People pull a sliding door open by this grip on the front of its leaf, about 1,050 mm above the floor, some 40 times a day and sometimes in gloves. Two M6 screws, 180 mm apart one above the other, come through the leaf and stand 13 mm out of its face, in the middle of a flat frame member 40 mm wide. The grip may stand out at most 60 mm from that face, because the corridor is narrow, and must take 150 N in any direction. 2,000 a year.

A plain bow does the job: a 6063 bar, 24 x 14 with edges rounded by 5, bent soft, then aged, tapped and powder coated. Bending needs far less tooling than a casting, and nothing here asks for a cast shape.

The bar's middle stands 37 out, so there is 30 behind it for gloved fingers, and the outside is at 44. The feet are 180 apart, which leaves 166 between the legs for the hand.

Bends of 21 mean radius leave 14 inside, equal to the bar's thickness, so it bends without a sharp crease. They also leave 16 of straight leg at each end. The M6 holes are 16 deep, so they stay in the straight and take the screws' 13.

A sideways pull of 150 N puts 75 N on each leg at a lever of 37. That is 2.8 N·m on a 24 wide section, or about 2 MPa, so the size comes from the hand, not from strength.

CAD program (FreeCAD, mm):

```python
"""Handle."""

import math

import FreeCAD as App
import Part
from FreeCAD import Vector

HANDLE_PITCH, HANDLE_W, HANDLE_T, HANDLE_EDGE, HANDLE_OUT, HANDLE_R = 180, 24, 14, 5, 37, 21
HANDLE_TAP = 16


def holes(body, normal, points, d, depth):
    """Holes in the body, from a plane along its normal."""
    return body.cut([Part.makeCylinder(d / 2, depth, p, normal) for p in points])


z = HANDLE_PITCH / 2
bend = HANDLE_R * (1 - math.sqrt(0.5))
a = Vector(0, 0, -z)
b = Vector(0, -HANDLE_OUT + HANDLE_R, -z)
c = Vector(0, -HANDLE_OUT, -z + HANDLE_R)
d = Vector(0, -HANDLE_OUT, z - HANDLE_R)
e = Vector(0, -HANDLE_OUT + HANDLE_R, z)
f = Vector(0, 0, z)
path = Part.Wire([
    Part.LineSegment(a, b).toShape(),
    Part.Arc(b, Vector(0, -HANDLE_OUT + bend, -z + bend), c).toShape(),
    Part.LineSegment(c, d).toShape(),
    Part.Arc(d, Vector(0, -HANDLE_OUT + bend, z - bend), e).toShape(),
    Part.LineSegment(e, f).toShape(),
])

x, t = HANDLE_W / 2 - HANDLE_EDGE, HANDLE_T / 2 - HANDLE_EDGE
core = Part.makePolygon([
    Vector(-x, 0, -z - t),
    Vector(x, 0, -z - t),
    Vector(x, 0, -z + t),
    Vector(-x, 0, -z + t),
    Vector(-x, 0, -z - t),
])
section = Part.Face(core).makeOffset2D(HANDLE_EDGE).Faces[0].OuterWire
handle = path.makePipeShell([section], True, False)
handle = holes(handle, Vector(0, -1, 0), [a, f], 6, HANDLE_TAP)

result = handle.removeSplitter()
Part.show(result)
```
